- Spreads the push of a disc spring over a soft board ring at the end of a porcelain tube.
- The spring, 40 mm outside and 20.4 bore, bears with its outer edge only: 8.5 kN, held for years.
- The board ring is 45 mm across, 19.5 in the bore and 1.5 thick. It lies at the bottom of a porcelain seat 47 mm across and 4.5 deep, round a 22 mm bore whose edge is rounded to a 1 mm radius, so the flat seat starts at 24 mm.
- A 19.05 mm stud passes through and carries 625 A at 60 Hz.
- Works in transformer oil up to 95 °C.
- Yearly need: 20,000.

The spring's edge is a line load: 8.5 kN round a 40 mm circle is 68 N/mm, which would cut into board. A stiff metal plate spreads it to an average of about 7.5 MPa over the seat.

The plate rings a conductor with 625 A of alternating current. Annealed 304 is practically non-magnetic, so it heats less there than plain steel would, and it is hard enough under the spring's edge.

It is pierced and blanked from 3.04 mm strip in one compound die, then tumbled to take off the burr. The outside is 45 mm, to cover the whole board ring and still drop into the 47 seat. The 20.5 bore passes the stud's thread freely; the board ring centres the stud, so this hole needs no close fit.

CAD program (build123d, mm):

```python
"""Thrust washer."""

from build123d import *

THRUST_WASHER = 45, 20.5, 3.04


def flat_ring(outside, bore, thickness):
    with BuildPart() as ring:
        with BuildSketch():
            Circle(outside / 2)
            Circle(bore / 2, mode=Mode.SUBTRACT)
        extrude(amount=thickness)
    return ring.part


result = flat_ring(*THRUST_WASHER)
```
